The top plate of a robot's stand is screwed to two steel bars on a welded frame. Welding leaves the bars slightly out of plane, so the gap at each screw has to be filled before tightening.

Requirements:
- Sits between bar and top plate, round one M16 screw, at eight places.
- The bar is 96 mm wide. The outermost screws are 50 mm from its ends.
- Gaps run from 0.5 to 3.5 mm and are measured at assembly. The nominal gap is 2 mm; this is the piece to design.
- The screw clamps with up to 120 kN. The piece must not creep or crush, or the robot loses its level.
- Damp, dusty air; it can't be repainted once it is in place.
- Handled without gloves.
- 3,200 a year.

The piece has to hold its thickness under 120 kN for years and must not rust, because rust would lift the plate. Stainless 304 sheet does both without a coating, and a coating would only add an uncertain thickness.

A 60 mm square fits the 96 mm bar with 18 mm to spare on each side, and stays 20 mm inside the bar's end. Its area less the hole is about 3,340 mm², so the mean pressure is 120,000 / 3,340 = 36 MPa, far below yield.

The hole is 17.5 mm, the usual clearance for M16. A closed hole lets the shim bear all round the screw; a slotted one could be slid in later, but would bear unevenly. Laser cutting needs no tool, and the same outline serves for every thickness. Corners are rounded to 5 mm and the pieces are tumbled, so no burr holds the faces apart.

The part in CadQuery (millimetres):

```python
"""Stand shim."""

import cadquery as cq

CLEARANCE = {3: 3.4, 4: 4.5, 5: 5.5, 6: 6.6, 8: 9, 10: 11, 12: 13.5, 16: 17.5, 20: 22}

side, thickness = 60, 2

result = (
    cq.Workplane("XY")
    .box(side, side, thickness, centered=(True, True, False))
    .edges("|Z")
    .fillet(5)
    .faces(">Z")
    .workplane(origin=(0, 0, thickness))
    .hole(CLEARANCE[16])
)
```
